Living cells are almost transparent. In phase contrast, a 10x objective makes them visible by treating the direct light differently from the light that the cells scatter. This part does that.

- The direct light arrives as a ring: the image of an annulus of 16 to 19 mm diameter, formed by a 53 mm condenser and the 20 mm objective.
- All of this ring must be dimmed and shifted by a quarter wave of green light, 550 nm. Light beside it must pass unchanged.
- The part sits against the flat rear of the lens group, in a bore of 15 mm. Behind it 20 mm is free.
- Light leaves the lens group parallel.
- The annulus can be centred by the user; this part cannot.
- Room air of 5 to 40 °C, no load.
- 2,000 a year.

The ring of direct light measures 16 x 20 / 53 = 6.04 mm inside and 19 x 20 / 53 = 7.17 mm outside. I make the treated ring 5.66 to 7.55 mm, which leaves 0.19 mm over on each edge. That covers small errors in centring. A much wider ring would also dim scattered light and so lose contrast.

A quarter wave is 550 / 4 = 138 nm. No cutter works that finely, so the ring is a thin coating, deposited through a mask.

The carrier is a plain disc cut from polished borosilicate sheet, which is already flat and clear and withstands the heat of coating. It is 1 mm thick. The light is parallel here, so the glass does not shift the focus.

At 14.9 mm diameter the disc drops into the 15 mm bore with 0.05 mm to each side. That centres the ring well within its 0.19 mm margin and leaves a film's width for cement.

The part in OpenSCAD (millimetres):

```openscad
// Phase plate 10x. Its coated face, z = 1, lies against the flat rear of the lens group.

$fn = 96;

TUBE_F = 200;  // focal lengths
CONDENSER_F = 53;
ANNULUS = [16, 19];  // diameters of the Ph1 annulus
RING_MARGIN = 1;  // what the phase rings cover beyond them
SIDES = [-1, 1];
eps = 0.01;

// Diameters of the quarter-wave ring, which covers the annulus as condenser and objective image it.
function phase_ring(power) = [
    for (i = [0, 1])
        round((ANNULUS[i] + SIDES[i] * RING_MARGIN) * TUBE_F / power / CONDENSER_F * 100) / 100
];

power = 10;
d = 14.9;
thickness = 1;
ring_depth = 0.02;
ring = phase_ring(power);

// the groove, 0.02 deep, only marks where the coating goes: the glass itself stays flat
difference() {
    cylinder(d = d, h = thickness);
    translate([0, 0, thickness - ring_depth])
        linear_extrude(ring_depth + eps)
            difference() {
                circle(d = ring[1]);
                circle(d = ring[0]);
            }
}
```
